The torch mount of a welding robot turns in a crossed roller bearing, 70 x 100 x 13, whose outer ring is split. Something must press that ring into its seat and carry the front seal.

Datum: the bearing's front face, forward positive. The face stands 0.3 mm proud of the 120 mm wide housing, so only the ring is touched. The ring's inner edge is at 85 mm.

- Housing: eight M3 screw places on a 110 mm circle, the first at 22.5°; two 3 mm dowels at 54.5 mm radius, at 90° and 270°.
- Seal: 80 x 95 x 8, running on the mount's 80 mm neck.
- The mount's 108 mm flange turns 11 mm ahead.
- For setting zero, a 3 mm pin comes through that flange at 50.5 mm radius, 135°, and enters this part by 6 mm.

The torch's weight and a collision together load the bearing with about 20 N m of tilt. Spatter lands here. 1,000 robots a year, one each.

The part is a ring, so it is turned, from C45, and then drilled and blackened. At 10 mm thick it stays 1 mm behind the turning flange, and at 119 mm it stays within the housing.

The back is flat with a 91 mm bore. It laps the 100 mm outer ring by 4.5 mm and clears the inner one. Because the bearing stands proud, tightening always closes the split ring before the faces meet.

From the front, a 95 mm seat 8 mm deep takes the seal, and a 2 mm lip behind it stops the seal. The M3 heads are sunk 6 mm, clear of the flange. In a collision the most loaded screw sees about 4 × 20 / (8 × 0.110) = 91 N.

The dowel holes are reamed right through. The zero hole is reamed 6 mm deep and leaves 1.5 mm of wall to the seal's seat.

The part in build123d (millimetres):

```python
"""Bearing retainer."""

import math
from collections import namedtuple
from build123d import *

X, Y, Z = Vector(1, 0, 0), Vector(0, 1, 0), Vector(0, 0, 1)
CLEAR = {3: 3.4, 4: 4.5, 5: 5.5, 6: 6.6, 8: 9, 10: 11, 16: 18}  # clearance holes, ISO 273 medium; M16's is 0.5 wider
SINK = {3: 6, 4: 8, 5: 9.5, 6: 11, 8: 14, 10: 17.5, 16: 31}  # counterbores and spot faces
LEAD_IN = 0.5
RING_W = 3
J6_ZERO_PIN = 3
ZERO_AT = {1: (153, 150), 2: (91, 200), 3: (78, 160), 4: (91, 30), 5: (47, -45), 6: (50.5, 135)}  # radius, angle
Cut = namedtuple("Cut", "kind spots out d depth clear pitch lead_in point", defaults=(0, None, 0, 0))
Turned = namedtuple("Turned", "outside inside ease rounds", defaults=(LEAD_IN, {}))


def plane(origin, out):
    """The plane through origin that looks along out."""
    return Plane(origin, x_dir=Y if abs(out.X) > 0.999 else X, z_dir=out)


def spots(face, points):
    return [face.from_local_coords(tuple(p)) for p in points]


def polar(radius, angle, centre=(0, 0)):
    return centre[0] + radius * math.cos(math.radians(angle)), centre[1] + radius * math.sin(math.radians(angle))


def ring(circle, count, shift=0.0):
    """Points on a bolt circle; shift is the first one's share of a step."""
    return [polar(circle / 2, 360 * (k + shift) / count) for k in range(count)]


def grid(us, vs):
    return [(u, v) for u in us for v in vs]


def hole(face, points, d, depth):
    return Cut("hole", spots(face, points), face.z_dir, d, depth)


def sink(face, points, d, clear):
    """A counterbore or spot face whose floor lies in face."""
    return Cut("sink", spots(face, points), face.z_dir, d, 0, clear)


def reamed(face, points, d, depth):
    return Cut("reamed", spots(face, points), face.z_dir, d, depth)


def zero_spot(axis, turn=0, centre=(0, 0)):
    radius, angle = ZERO_AT[axis]
    return polar(radius, angle + turn, centre)


RETAINER_T = 10
FLANGE_SEAL = (80, 95, 8)
NOSE_PINS = grid([0], (-54.5, 54.5))  # the housing's two dowels; reamed with the seal's seat, their holes centre it on the mount's neck
RETAINER_SCREWS = ring(110, 8, 0.5)
RETAINER = Turned([(119, 0), (119, RETAINER_T)], [(91, 0), (91, RETAINER_T - FLANGE_SEAL[2]), (FLANGE_SEAL[1], RETAINER_T - FLANGE_SEAL[2]), (FLANGE_SEAL[1], RETAINER_T)], 0.4)
RETAINER_CUTS = {
    "screw counterbores": sink(plane((0, 0, 4), Z), RETAINER_SCREWS, SINK[3], RETAINER_T - 4),
    "screw holes": hole(plane((0, 0, 4), Z), RETAINER_SCREWS, CLEAR[3], 5),
    "pin holes": reamed(plane((0, 0, RETAINER_T), Z), NOSE_PINS, 3, RETAINER_T + 0.5),
    "J6 zero hole": reamed(plane((0, 0, RETAINER_T), Z), [zero_spot(6)], J6_ZERO_PIN, 6),
}


def drilled_depth(cut):
    """How deep the drill goes at its full diameter."""
    return cut.depth + {"thread": 3 * (cut.pitch or 0), "reamed": 1}.get(cut.kind, 0)


def drilled_d(cut):
    return round(cut.d - {"thread": cut.pitch, "reamed": 0.2}.get(cut.kind, 0) + 0.001, 1)


def machine(cuts):
    """Takes seats, grooves, counterbores, holes and threads out of the piece that is being built."""
    tools = {}
    for cut in cuts.values():
        inner, r = ((cut.d - RING_W) / 2, (cut.d + RING_W) / 2) if cut.kind == "groove" else (0, cut.d / 2)
        core = drilled_d(cut) / 2
        side = [(r + cut.lead_in, 0), (r, -cut.lead_in)] if cut.kind == "seat" else [(r, cut.clear)]
        side += [(r, -cut.depth)] + ([(core, -cut.depth), (core, -drilled_depth(cut))] if cut.kind in ("thread", "reamed") else [])
        section = Face(Wire.make_polygon([(u, 0, v) for u, v in [(inner, side[0][1]), *side, (inner, side[-1][1] - cut.point)]]))
        tools.setdefault(cut.kind, []).extend(Plane(spot, z_dir=cut.out).location * Solid.revolve(section, 360, Axis.Z) for spot in cut.spots)
    for alike in tools.values():
        add(alike, mode=Mode.SUBTRACT)


def eased(piece):
    """A turned piece's outside and bore as (radius, z), with its square outer corners chamfered. The middle of an arc has its centre too."""
    sizes = piece.outside + piece.inside[::-1]
    loop, corners = [Vector(d / 2, z) for d, z in sizes], []
    for size, before, here, after in zip(sizes, loop[-1:] + loop[:-1], loop, loop[1:] + loop[:1]):
        a, b, r = (before - here).normalized(), (after - here).normalized(), piece.rounds.get(size, 0)
        back = r / math.tan(math.radians(a.get_angle(b) / 2)) if r else piece.ease * (b.cross(a).Z > 0.999)
        corners.append([(p.X, p.Y) for p in ([here + a * back, here + b * back] if back else [here])])
        if r:
            middle, centre = (here + (a + b).normalized() * (math.hypot(r, back) - short) for short in (r, 0))
            corners[-1].insert(1, (middle.X, middle.Y, centre.X, centre.Y))
    outside, inside = (sum(part, []) for part in (corners[: len(piece.outside)], corners[len(piece.outside) :]))
    return outside, inside[::-1]


def turned(piece):
    outside, inside = eased(piece)
    loop = outside + inside[::-1]
    with BuildPart() as body:
        with BuildSketch(Plane.XZ):
            with BuildLine():
                for before, here, after in zip(loop[-1:] + loop[:-1], loop, loop[1:] + loop[:1]):
                    if len(here) > 2:
                        ThreePointArc(before, here[:2], after)
                    elif len(after) == 2:
                        Line(here, after)
            make_face()
        revolve(axis=Axis.Z)
    return body.part


piece = RETAINER
cuts = RETAINER_CUTS

with BuildPart() as part:
    add(turned(piece))
    machine(cuts)

result = part.part
```
